- Sets a pipette's dose: the screw turns in this nut, the nut doesn't turn, and 0.075 mm of screw travel is one 5 µL step.
- Datum: screw axis, Z 0 at the nut's lower face at rest.
- Screw: M6 x 0.75. At the highest volume its shoulder is at Z -0.5 and a 9.8 mm washer on it at Z 25.5. It must run down 12 mm, then be stopped by the nut 0.5 mm later.
- Handle: flat ceiling at Z 5, with an 8.4 mm hole, is the nut's upper stop. The trough below is 17.1 mm wide. A fixed rib, 2.3 mm wide, ends 5.4 mm from the axis.
- Each stroke takes the nut up to 17 mm down; a spring then holds it against the ceiling with 6 to 8 N.
- Twist at the ends of the range: 0.15 N m.

The thread's accuracy goes straight into the dose, so I turn and tap the nut from brass bar instead of moulding it.

Its length follows from the lower volume stop: 25.5 - 12 - 0.5 = 13 mm. Only the first 5 mm can be wide, under the ceiling. There a 15 mm flange gives a broad flat landing. The rest is an 8 mm neck that passes the hole with 0.2 mm a side.

In a full stroke the neck drops right out of that hole, so its top has a 0.5 mm chamfer to find the way back.

A milled slot, 2.5 mm wide, runs on the rib. The twist puts 150 / 6.45 = 23 N on it. The slot ends 4.15 mm from the axis, which keeps 1.15 mm of brass outside the thread and leaves the neck whole.

The part in FreeCAD (millimetres):

```python
"""Adjustment nut."""

import FreeCAD as App
import Part
from FreeCAD import Vector

PLAY = 0.2
VOLUME_MAX = 1000
VOLUME_MIN = 200
VOLUME_A_TURN = 50
SCREW_D, PITCH, BLOW_OUT = 6, 0.75, 2  # M6 x 0.75
OVERRUN = 0.5  # past each end of the range; over half a turn, so the threads may start at any angle
STROKE = VOLUME_MAX / VOLUME_A_TURN * PITCH
TURNS = (VOLUME_MAX - VOLUME_MIN) / VOLUME_A_TURN
STOP_Z = 87
STOP_T = 2
GUIDE_W, GUIDE_X = 2.3, 5.4
NUT_D, NUT_H, NECK_D, NECK_LEAD, EDGE_BREAK = 15, 5, 8, 0.5, 0.3
CUP_FLOOR = 1.5
NUT_Z = STOP_Z - NUT_H
CUP_Z = STOP_Z + STOP_T + BLOW_OUT
WASHER_Z = CUP_Z + CUP_FLOOR + STROKE
NUT_L = WASHER_Z - TURNS * PITCH - OVERRUN - NUT_Z

flange = Part.makeCylinder(NUT_D / 2, NUT_H)
flange = flange.makeChamfer(EDGE_BREAK, [e for e in flange.Edges if e.CenterOfMass.z > NUT_H - 0.01])
neck = Part.makeCylinder(NECK_D / 2, NUT_L)
neck = neck.makeChamfer(NECK_LEAD, [e for e in neck.Edges if e.CenterOfMass.z > NUT_L - 0.01])
nut = flange.fuse(neck).removeSplitter()
nut = nut.cut(Part.makeCylinder(SCREW_D / 2, NUT_L + 2, Vector(0, 0, -1)))

# guide slot, open at the rim
r = (GUIDE_W + PLAY) / 2
slot = Part.Wire([
    Part.Arc(Vector(GUIDE_X, r, -1), Vector(GUIDE_X - r, 0, -1), Vector(GUIDE_X, -r, -1)).toShape(),
    Part.makePolygon([
        Vector(GUIDE_X, -r, -1),
        Vector(NUT_D, -r, -1),
        Vector(NUT_D, r, -1),
        Vector(GUIDE_X, r, -1),
    ]),
])
nut = nut.cut(Part.Face(slot).extrude(Vector(0, 0, NUT_H + 2)))

result = nut
Part.show(result)
```
